Purpose: to hang a 1.6 kg battery pod under a robot, and bring the pod's wires up to it. Distances count down from the pod's swing axis.

- Top: an aluminium eye with a socket of 12.05 mm, whose floor is at 4 mm. Two hardened pins of 4 mm cross the eye at 9 mm, parallel to the swing axis and 7 mm each side of the rod's centre line. They must hold the rod.
- Bottom: a stainless plate, 4 mm thick, with a slot 12.3 mm wide whose end is at 270 mm. The joint there is permanent.
- Three wires of 1.6 mm pass from end to end and must not be pinched or cut.
- Load: 166 N downward, with a person pulling at the pod.
- 100 a year.

Wires inside and a weld at the bottom point to stainless tube. I take 12 × 1.5 mm in 304, sawn to 266 mm; its 9 mm bore has ample room for three wires. In plain tension 166 N on 49 mm² is only 3.4 MPa.

The top joint decides the rest. A pin straight through the middle would cross the bore and the wires. The eye's pins pass along the tube's flanks instead, so each needs only a notch. The notches are drilled at 4.1 mm, 5 mm from the tube's end, and are about 1 mm deep. They leave 0.45 mm of wall, and so don't break into the bore. Each pin bears on about 4.5 mm², which makes 18 MPa.

The notches are drilled in a jig whose bushes guide the drill along the flank, because a free drill would slide off the round tube.

The saw leaves a sharp rim on the bore at each end, which can cut the wires. Both inner rims are therefore deburred and rounded by 0.3 mm before the wires go in. Stock tube can also measure 12.1 mm outside, which the 12.05 mm socket won't take; the top 12 mm of such a tube is polished down to 12.0 mm.

The model, in CadQuery:

```python
"""Hanger rod. z = 0 is its upper end. The pins lie in notches of its wall, and leave its bore to the wires."""

import cadquery as cq

HINGE_Z = -48
STOP_PIN_D = 4
STOP_PIN_AT = (7, 9)
ROD_D, ROD_WALL, ROD_TOP, ROD_END = 12, 1.5, -52, -318
RIM_R = 0.3  # rounds the bore's ends, so that they don't cut the wires
ROD_PINS = [(s * STOP_PIN_AT[0], -STOP_PIN_AT[1]) for s in (-1, 1)]

pins = (
    cq.Workplane("YZ", origin=(0, 0, HINGE_Z - ROD_TOP))
    .pushPoints(ROD_PINS)
    .circle(STOP_PIN_D / 2 + 0.05)
    .extrude(ROD_D, both=True)
)

result = (
    cq.Workplane("XY")
    .circle(ROD_D / 2)
    .circle(ROD_D / 2 - ROD_WALL)
    .extrude(ROD_END - ROD_TOP)
    .edges("%CIRCLE")
    .edges(cq.selectors.RadiusNthSelector(0))
    .fillet(RIM_R)
    .cut(pins)
)
```
